Two screws hold the outer shell of the robot's right upper arm, and their access holes, 7.4 mm across, show on the outside. I want a dark strip that hides them and can be taken off again for service. The shell has a bed for it: 9 mm wide, 104 mm long, with round ends and 1.6 mm deep. Measured down from the shoulder's axis it runs from 48 to 152 mm, 21 mm behind the arm's middle, and the holes lie on its centre line at 62 and 122 mm. The arm is a rounded, tapering body, about 100 mm across at the strip's top and 79 at its foot. One a robot, 50 a year; no load.

The strip has to lie flush on an arm that is round and tapers, so its face copies the arm's surface. That makes it a small curved piece of its own shape, which I print in nylon powder, fill and paint dark grey. It measures 8.5 by 103.5 mm with round ends, which leaves 0.25 mm to the bed all round. It is 1.4 mm thick in a bed of 1.6, and the remaining 0.2 mm is for adhesive. At 8.5 mm it covers the 7.4 mm holes with about half a millimetre on each side. A strip this thin bends enough to be peeled from one end, so it has no clips.

CAD program (build123d, mm):

```python
"""Arm trim right."""

import functools
import math
from build123d import *

CUT, KEEP = Mode.SUBTRACT, Mode.INTERSECT
UPPER_ARM = ((-178, 38, 40, 14), (-150, 41, 44, 12), (-110, 45, 49, 8), (-50, 50, 54, 3), (0, 54, 56, 0), (52, 54, 56, 0))
ARM_FULLNESS = 2.25
ARM_SCREW_Y, ARM_SCREW_Z, TRIM = 21, (-62, -122), (9, 104)


def outline(corners):
    """A face through corners (x, y) or (x, y, radius)."""
    runs = []
    for before, corner, after in zip(corners[-1:] + corners[:-1], corners, corners[1:] + corners[:1]):
        p = Vector(*corner[:2])
        a, b = (Vector(*before[:2]) - p).normalized(), (Vector(*after[:2]) - p).normalized()
        half, r = math.radians(a.get_angle(b)) / 2, corner[2] if len(corner) > 2 else 0
        runs.append((p + a * (r / math.tan(half)), p + (a + b).normalized() * (r / math.sin(half) - r), p + b * (r / math.tan(half))) if r else (p,))
    edges = []
    for run, following in zip(runs, runs[1:] + runs[:1]):
        edges += [Edge.make_three_point_arc(*run)] if len(run) > 1 else []
        edges += [Edge.make_line(run[-1], following[0])] if (run[-1] - following[0]).length > 1e-6 else []
    return facing_up(Face(Wire(edges)))


def facing_up(face):
    return face if face.normal_at().Z > 0 else -face


def oblong(w, h, r=0, x=0, y=0):
    return outline([(x + u * w / 2, y + v * h / 2, r) for u, v in ((1, -1), (1, 1), (-1, 1), (-1, -1))])


def prism(face, low, high, plane=Plane.XY):
    return Solid.extrude(plane.offset(low) * face, plane.z_dir * (high - low))


def pad(face, low, high, plane=Plane.XY, mode=Mode.ADD):
    add(prism(face, low, high, plane), mode=mode)


@functools.cache
def curvatures(rows):
    zs, out = [r[0] for r in rows], []
    for column in zip(*(r[1:] for r in rows)):
        m, u = [0.0] * len(zs), [0.0] * len(zs)
        for i in range(1, len(zs) - 1):
            share = (zs[i] - zs[i - 1]) / (zs[i + 1] - zs[i - 1])
            pivot = share * m[i - 1] + 2
            kink = (column[i + 1] - column[i]) / (zs[i + 1] - zs[i]) - (column[i] - column[i - 1]) / (zs[i] - zs[i - 1])
            m[i], u[i] = (share - 1) / pivot, (6 * kink / (zs[i + 1] - zs[i - 1]) - share * u[i - 1]) / pivot
        for i in range(len(zs) - 2, -1, -1):
            m[i] = m[i] * m[i + 1] + u[i]
        out.append(m)
    return out


def row_at(rows, z):
    """The sizes between the rows, on a cubic spline."""
    k = max(0, min(len(rows) - 2, sum(r[0] <= z for r in rows) - 1))
    h = rows[k + 1][0] - rows[k][0]
    t = (z - rows[k][0]) / h
    return [(1 - t) * p + t * q + (((1 - t) ** 3 - 1 + t) * m[k] + (t ** 3 - t) * m[k + 1]) * h * h / 6 for p, q, m in zip(rows[k][1:], rows[k + 1][1:], curvatures(rows))]


def round_about(half, depth, fullness, turn):
    s, c = math.sin(math.radians(turn)), math.cos(math.radians(turn))
    r = (abs(s) ** fullness + abs(c) ** fullness) ** (-1 / fullness)
    return half * r * s, -depth * r * c


def steps(low, high, most, least=3):
    count = max(least, math.ceil(abs(high - low) / most))
    return [low + (high - low) * k / count for k in range(count + 1)]


def ring(points):
    return Wire([Edge.make_spline(points, periodic=True, parameters=list(range(len(points) + 1)))])


@functools.cache
def limb(rows, inset, bottom, top=0):
    """An arm's body, closed by domes of those depths."""
    def sizes(z):
        half, depth, drift = row_at(rows, z)
        beyond = max((rows[0][0] + bottom - z) / (bottom - inset), (z - rows[-1][0] + top) / (top - inset) if top else 0, 0)
        share = math.sqrt(max(1 - beyond ** 2, 0))
        return (half - inset) * share, (depth - inset) * share, drift, 2 + (ARM_FULLNESS - 2) * share ** 4
    heights = steps(rows[0][0] + inset + 0.15, rows[-1][0] - (inset + 0.15 if top else -inset), 0.05)
    run = [0]
    for a, b in zip(heights, heights[1:]):
        run.append(run[-1] + math.hypot(b - a, sizes(b)[0] - sizes(a)[0]))
    sections = []
    for goal in steps(0, run[-1], 13):
        z = heights[min(range(len(run)), key=lambda k: abs(run[k] - goal))]
        half, depth, drift, full = sizes(z)
        sections.append(ring([Vector(*round_about(half, depth, full, turn), z) + Vector(drift, 0) for turn in range(140, 500, 20)]))
    return Solid.make_loft(sections)


UPPER_DOMES = (34, 52)
TRIM_FACE = oblong(*TRIM, TRIM[0] / 2, ARM_SCREW_Y, sum(ARM_SCREW_Z) / 2 - 8)


@functools.cache
def make_arm_trim_left():
    with BuildPart() as part:
        pad(oblong(TRIM[0] - 0.5, TRIM[1] - 0.5, TRIM[0] / 2 - 0.25, *tuple(TRIM_FACE.center())[:2]), 20, 70, Plane.YZ)
        add(limb(UPPER_ARM, 0, *UPPER_DOMES), mode=KEEP)
        add(limb(UPPER_ARM, 1.4, *UPPER_DOMES), mode=CUT)
    return part.part


shape = make_arm_trim_left()

with BuildPart() as part:
    add(shape.mirror(Plane.YZ))

result = part.part
```
